- Links the shoulder of a ceiling-hung SCARA to its elbow, 315 mm away.
- Datum: shoulder axis (x 0), arm's lower face (z 0).
- Shoulder, above: flat flange with a 44 mm pilot, eight M6 threads on 77 mm and a 5 mm dowel. The M6 screws go in from inside the arm.
- Elbow reducer, below at x 315: 60 mm boss, twelve M4 screws on 102 mm that reach 11 mm past its face.
- The elbow motor, 60 mm square, stands at x 245 and rises out of the top. Its rails sit at z 14, with M5 screws at x 225 and 265, y ±34.5.
- Cables and hoses up to 6 mm pass on both sides of the motor. They are tied at x 100, and the head's leads unplug at x 160.
- The second arm's cover passes 3 mm below.
- The tie's bracket and the plugs' plate stand on the lower shelves, each on two M3 screws from below: x 111 and 171, y ±42.
- Also screwed on: a cap at each end (four M4, at y ±41, z 49 and y ±34.5, z 9), a cover over the motor (four M3 in the top, x 197.5 and 368.5, y ±36), a belt guard inside (two M3 in the floor, x 351, y ±11) and an earth lead (one M4 in the top wall, from inside, x 0, y -28).
- Loads: 180 N m of bending at the shoulder, 98 N m of elbow torque.
- Yearly need: 200.

A hollow beam with one section from end to end suits an extrusion: 6063-T6, 122 × 58 mm, sawn to 460 mm and milled. The walls are 8 mm above and below and nearly 6 mm at the sides, which leaves lanes for the cables beside the motor.

Each inside corner has a shelf that makes the wall 14 mm thick. Eight of the twelve reducer screws find their full 11 mm of thread there, and the motor rails stand on the lower shelves. The other four screws pass through the 8 mm floor and stand 3 mm inside.

A 155 × 79 mm opening in the top lets the motor out. Below, one hatchway gives access to the shoulder screws and another to the tie and plugs. Both are rebated 3 mm, so that their plates lie flush above the passing cover.

At the shoulder hatchway about 750,000 mm⁴ remain: 180,000 × 32 / 750,000 = 8 MPa, far below yield.

The part in CadQuery (millimetres):

```python
"""First arm."""

import math
import cadquery as cq

PITCH = {3: 0.5, 4: 0.7, 5: 0.8}  # ISO 261 coarse
CLEAR = {3: 3.4, 6: 6.6}  # ISO 273 medium
CAP_HEAD = {3: 5.5}  # ISO 4762
DRILL_POINT = 140
LEAD_IN = 0.5
LINK_1 = 315
EARTH = (0, -28)
BELT_PITCH = 5  # DIN 7721
J1_ARM_CIRCLE = 77
J2_OUTER_CIRCLE, J2_SCREW, J2_BOSS = 102, 4, 60
J2_BELT, J2_SMALL, J2_TEETH = 280, 24, 32
J2_SEAT, J2_RAIL_Y, J2_PLATE_SCREW = 14, 34.5, 5
RING_SCREWS, RAIL_PITCH = 12, 40
ARM_PILOT, ARM_DOWEL, ARM_SCREW_ANGLES = 44, (5, 10, 67.5), (-45, -22.5, 22.5, 45)  # dowel: size, length, angle
GUARD_SCREW = (36, 11)
ARM_HALF, ARM_HIGH, ARM_SIDE_R, ARM_CORNER_R, ARM_TIP, ARM_ROOT = 61, 58, 70, 7, 68, 77
VOID_WALL, VOID_SIDE, VOID_SHELF, VOID_LOW, VOID_TOP = 8, 6, 14, 29.5, 33.2
CAP_SCREWS = [(side * x, z) for x, z in ((41, 20), (34.5, -20)) for side in (-1, 1)]
HATCH_X = ((-57, 44), (90, 190))  # under the root, and in the arm's middle
HATCH_HALF, HATCH_LAP, HATCH_SIDE_LAP, HATCH_THICK, HATCH_SCREW_Y, HATCH_R = 33.5, 10, 4.5, 3, 22, 8.5
BRACKET_X, BRACKET_SCREW, BRACKET_SEAT = 100, (11, 42), 6
CONNECTOR_PLATE_X = 160
COVER_SCREW_X, COVER_SCREW_Y = (-117.5, 53.5), 36
MOTOR_BAY_X, MOTOR_BAY_HALF, MOTOR_BAY_R = (-112, 43), 39.5, 4.5  # in the first arm, from the elbow


def tan(degrees):
    return math.tan(math.radians(degrees))


def polar(r, degrees):
    return r * math.cos(math.radians(degrees)), r * math.sin(math.radians(degrees))


def grid(xs, ys):
    return [(x, y) for x in xs for y in ys]


def both(size, about=0):
    return about - size, about + size


def pitch_radius(teeth):
    return teeth * BELT_PITCH / (2 * math.pi)


def centres(length, small, large):
    """The distance between two pulleys that a belt of this length spans."""
    free = length - BELT_PITCH * (small + large) / 2
    step = pitch_radius(large) - pitch_radius(small)
    return (free + math.sqrt(free ** 2 - 8 * step ** 2)) / 4


def outline(points):
    """A closed outline through (x, y, radius) corners."""
    flat = [(x, y) for x, y, _ in points]
    sketch = cq.Sketch().polygon([*flat, flat[0]])
    for x, y, radius in points:
        sketch = sketch.reset().vertices(cq.selectors.NearestToPointSelector((x, y, 0))).fillet(radius)
    return sketch.reset()


def pocket(x, half, radius, low, high):
    """The room of a rectangular opening with rounded corners."""
    return (
        cq.Workplane("XY", origin=((x[0] + x[1]) / 2, 0, low))
        .rect(x[1] - x[0], 2 * half)
        .extrude(high - low)
        .edges("|Z")
        .fillet(radius)
    )


def hole_shape(steps, point=False):
    """The room of a hole down from z = 0: (diameter, depth) corners, ending flat or in the drill's point."""
    d, depth = steps[-1]
    tip = depth + point * d / 2 / tan(DRILL_POINT / 2)
    return (
        cq.Workplane("XZ")
        .polyline([(0, 0), *((d / 2, -z) for d, z in steps), (0, -tip)])
        .close()
        .revolve(360, (0, 0, 0), (0, 1, 0))
        .val()
    )


def tapped(size, depth):
    """Blind threads, drilled two pitches deeper."""
    core = size - PITCH[size]
    return hole_shape([(size, 0), (size, depth), (core, depth), (core, depth + 2 * PITCH[size])], True)


def reamed(d, depth):
    """Blind holes for pins, with a lead-in."""
    pilot = round(d - 0.2, 1)
    return hole_shape([(d + 0.4, 0), (d, 0.2), (d, depth), (pilot, depth), (pilot, depth + 0.6)], True)


def bored(d, depth):
    """Seats with a lead-in."""
    return hole_shape([(d + 2 * LEAD_IN, 0), (d, LEAD_IN), (d, depth)])


def holes(body, face, spots, shape):
    """Holes that open toward the face's normal at each spot."""
    return body.copyWorkplane(face).pushPoints(spots).cutEach(lambda loc: shape.moved(loc), True)


def arm_void():
    """The hollow, with a shelf in each corner for screws"""
    side, floor, shelf = ARM_HALF - VOID_SIDE, ARM_HIGH / 2 - VOID_WALL, ARM_HIGH / 2 - VOID_SHELF
    half = [(VOID_LOW, -floor, 2), (VOID_LOW, -shelf, 0.5), (side - 1, -shelf, 2), (side + 0.3, 0, 40),
            (side - 1, shelf, 2), (VOID_TOP, shelf, 1), (VOID_TOP, floor, 0.8)]
    return outline([*half, *((-x, y, r) for x, y, r in reversed(half))])


back, front, top = -ARM_ROOT, LINK_1 + ARM_TIP, ARM_HIGH
TOP = cq.Workplane("XY", origin=(0, 0, top))
BOTTOM = cq.Workplane(cq.Plane((0, 0, 0), (1, 0, 0), (0, 0, -1)))
BACK = cq.Workplane(cq.Plane((back, 0, top / 2), (0, -1, 0), (-1, 0, 0)))
FRONT = cq.Workplane(cq.Plane((front, 0, top / 2), (0, 1, 0), (1, 0, 0)))

# The beam: flat above and below, bulged at the sides
edge = math.sqrt(ARM_SIDE_R ** 2 - (top / 2) ** 2) - (ARM_SIDE_R - ARM_HALF)
arm = (
    cq.Workplane("YZ", origin=(back, 0, top / 2))
    .moveTo(-edge, -top / 2)
    .lineTo(edge, -top / 2)
    .threePointArc((ARM_HALF, 0), (edge, top / 2))
    .lineTo(-edge, top / 2)
    .threePointArc((-ARM_HALF, 0), (-edge, -top / 2))
    .close()
    .extrude(front - back)
    .edges("|X")
    .fillet(ARM_CORNER_R)
)
arm = arm.cut(cq.Workplane("YZ", origin=(back, 0, top / 2)).placeSketch(arm_void()).extrude(front - back))

# The root
arm_spots = [polar(J1_ARM_CIRCLE / 2, side + angle) for side in (0, 180) for angle in ARM_SCREW_ANGLES]
arm = holes(arm, TOP, [(0, 0)], bored(ARM_PILOT, VOID_WALL))
arm = arm.copyWorkplane(TOP).pushPoints(arm_spots).hole(CLEAR[6], VOID_WALL)
arm = holes(arm, TOP, [polar(J1_ARM_CIRCLE / 2, ARM_DOWEL[2])], reamed(ARM_DOWEL[0], ARM_DOWEL[1] / 2 + 0.5))

# Hatchways
for x0, x1 in HATCH_X:
    screws = grid((x0 - HATCH_LAP / 2, x1 + HATCH_LAP / 2), both(HATCH_SCREW_Y))
    arm = (
        arm.cut(pocket((x0, x1), HATCH_HALF, HATCH_R, 0, VOID_SHELF))
        .cut(pocket((x0 - HATCH_LAP, x1 + HATCH_LAP), HATCH_HALF + HATCH_SIDE_LAP, HATCH_R, 0, HATCH_THICK))
        .copyWorkplane(BOTTOM)
        .pushPoints(screws)
        .hole(3, VOID_WALL)
    )

# Counterbored holes for the harness bracket and the connector plate
arm = (
    arm.copyWorkplane(BOTTOM)
    .pushPoints(grid([x + BRACKET_SCREW[0] for x in (BRACKET_X, CONNECTOR_PLATE_X)], both(BRACKET_SCREW[1])))
    .cboreHole(CLEAR[3], CAP_HEAD[3] + 0.7, BRACKET_SEAT, VOID_SHELF)
)

# Threads for the caps
for end in (BACK, FRONT):
    arm = holes(arm, end, CAP_SCREWS, tapped(4, 10))

# The elbow
arm = arm.cut(pocket([LINK_1 + x for x in MOTOR_BAY_X], MOTOR_BAY_HALF, MOTOR_BAY_R, top - VOID_SHELF, top))
arm = holes(arm, BOTTOM, [(LINK_1, 0)], bored(J2_BOSS, VOID_SHELF))
ring_spots = [polar(J2_OUTER_CIRCLE / 2, 15 + 360 * k / RING_SCREWS) for k in range(RING_SCREWS)]
arm = (
    arm.copyWorkplane(BOTTOM)
    .pushPoints([(LINK_1 + x, y) for x, y in ring_spots])
    .hole(J2_SCREW, VOID_SHELF)
)
span = centres(J2_BELT, J2_SMALL, J2_TEETH)
rail_screws = grid(both(RAIL_PITCH / 2, LINK_1 - span), both(J2_RAIL_Y))
arm = holes(arm, cq.Workplane("XY", origin=(0, 0, J2_SEAT)), rail_screws, tapped(J2_PLATE_SCREW, 8.5))
arm = holes(arm, TOP, grid([LINK_1 + x for x in COVER_SCREW_X], both(COVER_SCREW_Y)), tapped(3, 7.5))
arm = arm.copyWorkplane(TOP).pushPoints([EARTH]).hole(4, VOID_WALL)
arm = (
    arm.copyWorkplane(BOTTOM)
    .pushPoints(grid([LINK_1 + GUARD_SCREW[0]], both(GUARD_SCREW[1])))
    .hole(3, VOID_WALL)
)

result = arm
```
